Our mist robot charges by driving its front against a dock. Please design the strip that the dock's spring finger rubs on. There is one each side of the centreline, so 4,000 a year.

The finger arrives 32 mm above the floor, give or take 5 mm, and passes 8 A at 29.4 V. Seen from above, with the robot's axis as origin and the front at −y, the shell behind the strip is an arc of radius 309 mm about (0, 95). At (96, −199) it runs into an arc of radius 160.7 mm about (46, −46). Its skin is nearly upright from 20 to 44 mm above the floor. M4 screws pass through the shell at (40, −211) and (182, −131), 32 mm above the floor; one also holds the charging lead behind it. Nothing may catch the finger. Floors are mopped, and disinfectant settles on everything.

A finger at 32 ± 5 mm needs bare metal well past that band. A bar 20 mm high covers 22 to 42 mm and stays on the upright skin.

I use brass C260, 3 mm thick. Over its 190 mm it has about 0.2 mΩ, so 8 A heats it by some 13 mW. The thickness is there for the screws: a 90° countersink 9 mm wide goes 2.25 mm deep and leaves 0.75 mm of straight hole, with the heads flush. The long edges are rounded by 1 mm, so the finger slides over them without catching. At a square end, a finger that comes on from the side would hit a sharp 3 mm step, so each end has a ramp on its outer face, 4 mm long and 2.5 mm deep. That leaves 0.5 mm at the tip, whose edge is broken by 0.3 mm, and stays over 1 mm clear of the countersinks.

The bar is rolled to the shell's two radii, then drilled in a jig, which keeps the holes true to the finished curve. The ramps are milled in the same jig, and their long edges are broken with a file. It ends about 10 mm beyond each screw. Top and bottom are alike, so the same piece turned over fits the other side.

CAD program (CadQuery, mm):

```python
"""Charging contact. Origin on the robot's axis, at the strip's middle height."""

import math
import cadquery as cq

SIDE_BACK = 95
CORNER_AT = 46
SIDE_ANGLE = math.degrees(math.atan2(CORNER_AT, SIDE_BACK + CORNER_AT))
CORNER_LESS = math.hypot(SIDE_BACK + CORNER_AT, CORNER_AT) - SIDE_BACK
FRONT = -90
CLEAR = {3: 3.4, 4: 4.5, 5: 5.5, 6: 6.6, 8: 8.4, 10: 10.5, 2.9: 3.3, 3.5: 4, 4.2: 4.8}
SHELL_FOOT_HALF = 214
CONTACT_H = 20
CONTACT_T = 3
CONTACT_EDGE = 1
CONTACT_SINK = 9
CONTACT_RAMPS = ((4, 2.5), (1.5, 2.8))  # length and depth at each end; the second only breaks the edge of the first one's tip
CONTACT_FROM, CONTACT_TO = -84.5, -28.5
CONTACT_SCREW_FACINGS = (-82.5, -32)


def outward(facing):
    return cq.Vector(math.cos(math.radians(facing)), math.sin(math.radians(facing)), 0)


def spot(half, facing):
    """The point of an outline that faces that way."""
    quarter = round(facing / 90)
    off = facing - 90 * quarter
    (x, y), radius = ((-SIDE_BACK, 0), half + SIDE_BACK) if abs(off) <= SIDE_ANGLE else ((CORNER_AT, math.copysign(CORNER_AT, off)), half - CORNER_LESS)
    return outward(90 * quarter) * x + outward(90 * quarter + 90) * y + outward(facing) * radius


def on_skin(half, facing):
    """A plane on the skin: z points out, y up."""
    return cq.Plane(spot(half, facing), xDir=outward(facing + 90), normal=outward(facing))


joint = FRONT + SIDE_ANGLE
section = cq.Sketch().rect(CONTACT_T, CONTACT_H).vertices().fillet(CONTACT_EDGE)
contact = cq.Workplane()
for start, end, centre in ((CONTACT_FROM, joint, (0, SIDE_BACK, 0)), (joint, CONTACT_TO, (CORNER_AT, -CORNER_AT, 0))):
    origin = spot(SHELL_FOOT_HALF + CONTACT_T / 2, start)
    radius = (origin - cq.Vector(*centre)).Length
    contact = contact.union(
        cq.Workplane(cq.Plane(origin, xDir=outward(start), normal=outward(start - 90)))
        .placeSketch(section)
        .revolve(end - start, (-radius, 0), (-radius, 1))
    )

for tip, way in ((CONTACT_FROM, 1), (CONTACT_TO, -1)):  # ramps for a finger that comes on from the side; their long edges are broken with a file
    plane = cq.Plane(spot(SHELL_FOOT_HALF + CONTACT_T, tip), xDir=outward(tip), normal=(0, 0, way))  # x points out, y along the bar
    for length, depth in CONTACT_RAMPS:
        contact = contact.cut(
            cq.Workplane(plane)
            .polyline([(depth, 2 * length), (-2 * depth, -length), (depth, -length)])
            .close()
            .extrude(CONTACT_H, both=True)
        )

over = 1  # the 90 degree sinks start this far outside the skin, and are wider there by as much all round
for facing in CONTACT_SCREW_FACINGS:
    contact = contact.copyWorkplane(cq.Workplane(on_skin(SHELL_FOOT_HALF + CONTACT_T + over, facing))).cskHole(
        CLEAR[4], CONTACT_SINK + 2 * over, 90, depth=CONTACT_T + 1 + over
    )

result = contact
```
